A cable hose ends above a robot's elbow and must keep pointing at the column while the arm turns beneath it by up to 152° each way. This part holds the hose's strap and turns on two sealed ball bearings, 30 x 42 x 7 mm each, stacked on a fixed stem; with the lower bearing's underside as height zero, the stem below is 33.5 mm across down to a 48 mm flange at -25 mm, and the strap, 20 mm wide and 3 mm thick, lies at +18 mm with M5 x 10 screws 35 and 51 mm from the axis. The hose may pull with 50 N at 60 mm from the axis, a 42 mm bore snap ring 1.5 mm thick is available, and 25 are required yearly.

The hose's pull tips the ring by 50 x 0.06 = 3 N m. Two bearings with their centres 7 mm apart hold that with about 430 N each, so both must sit in one true bore. I mill ring and arm as one piece of 6061-T6 and anodise it.

The 42 mm seat is cut from the top down to a ledge, where the bore narrows to 38.5 mm. The ledge carries only the outer rings. A 1.6 mm groove above the bearings takes the snap ring. With 50 mm outside, 3.4 mm of wall is left at the groove.

A tongue, 20 mm wide and 8 mm thick, reaches 60 mm from the axis, flush with the top. Its two M5 threads go right through and take the 7 mm of screw below the strap. Fillets of 6 mm join it to the ring. Below the bearings the ring runs on for 18 mm and stops 7 mm above the flange.

CAD program (FreeCAD, mm):

```python
"""Swivel ring, upright, from its underside at z = 0; the lower bearing's underside, the brief's height zero, lies at z = 18."""

import math

import FreeCAD as App
import Part
from FreeCAD import Vector

LEAD_IN = 0.5
HOOD_TOP = 737
TURRET_H = 91
TURRET_TOP = HOOD_TOP + TURRET_H
STEM_SEAT_Z = 35
SWIVEL_SEAT = 42
SWIVEL_W = 7
SWIVEL_GROOVE, SWIVEL_GROOVE_W = 43.2, 1.6  # snap ring SB 42
SWIVEL_D, SWIVEL_Z, SWIVEL_H, SWIVEL_WAY = 50, 845, 36, 38.5
TONGUE_L, TONGUE_W, TONGUE_T = 60, 20, 8
TONGUE_R = 6
STRAP_SCREWS = [(35, 0), (51, 0)]


def seat(level, d, depth):
    """A bore with a lead-in."""
    bore = Part.makeCylinder(d / 2, depth, Vector(0, 0, level - depth))
    lead_in = Part.makeCone(d / 2, d / 2 + LEAD_IN, LEAD_IN, Vector(0, 0, level - LEAD_IN))
    return bore.fuse(lead_in)


def tongue():
    """The tongue, with its roots rounded into the ring's outside."""
    z = SWIVEL_H - TONGUE_T
    r = SWIVEL_D / 2
    w = TONGUE_W / 2
    cy = w + TONGUE_R
    cx = math.sqrt((r + TONGUE_R) ** 2 - cy ** 2)
    # the root arc runs from the ring's outside to the tongue's flank
    angle = (math.atan2(-cy, -cx) - math.pi / 2) / 2
    k = r / (r + TONGUE_R)
    mx = cx + TONGUE_R * math.cos(angle)
    my = cy + TONGUE_R * math.sin(angle)

    centre = Vector(0, 0, z)
    outline = Part.Wire([
        Part.makeLine(centre, Vector(k * cx, -k * cy, z)),
        Part.Arc(Vector(k * cx, -k * cy, z), Vector(mx, -my, z), Vector(cx, -w, z)).toShape(),
        Part.makeLine(Vector(cx, -w, z), Vector(TONGUE_L, -w, z)),
        Part.makeLine(Vector(TONGUE_L, -w, z), Vector(TONGUE_L, w, z)),
        Part.makeLine(Vector(TONGUE_L, w, z), Vector(cx, w, z)),
        Part.Arc(Vector(cx, w, z), Vector(mx, my, z), Vector(k * cx, k * cy, z)).toShape(),
        Part.makeLine(Vector(k * cx, k * cy, z), centre),
    ])
    return Part.Face(outline).extrude(Vector(0, 0, TONGUE_T))


SWIVEL_FLOOR = TURRET_TOP + STEM_SEAT_Z - SWIVEL_Z

ring = Part.makeCylinder(SWIVEL_D / 2, SWIVEL_H)
ring = ring.fuse(tongue()).removeSplitter()
ring = ring.cut(seat(SWIVEL_H, SWIVEL_SEAT, SWIVEL_H - SWIVEL_FLOOR))
ring = ring.cut(Part.makeCylinder(SWIVEL_WAY / 2, SWIVEL_H))
ring = ring.cut(Part.makeCylinder(SWIVEL_GROOVE / 2, SWIVEL_GROOVE_W, Vector(0, 0, SWIVEL_FLOOR + 2 * SWIVEL_W)))
for x, y in STRAP_SCREWS:
    ring = ring.cut(Part.makeCylinder(5 / 2, TONGUE_T, Vector(x, y, SWIVEL_H - TONGUE_T)))

result = ring
Part.show(result)
```
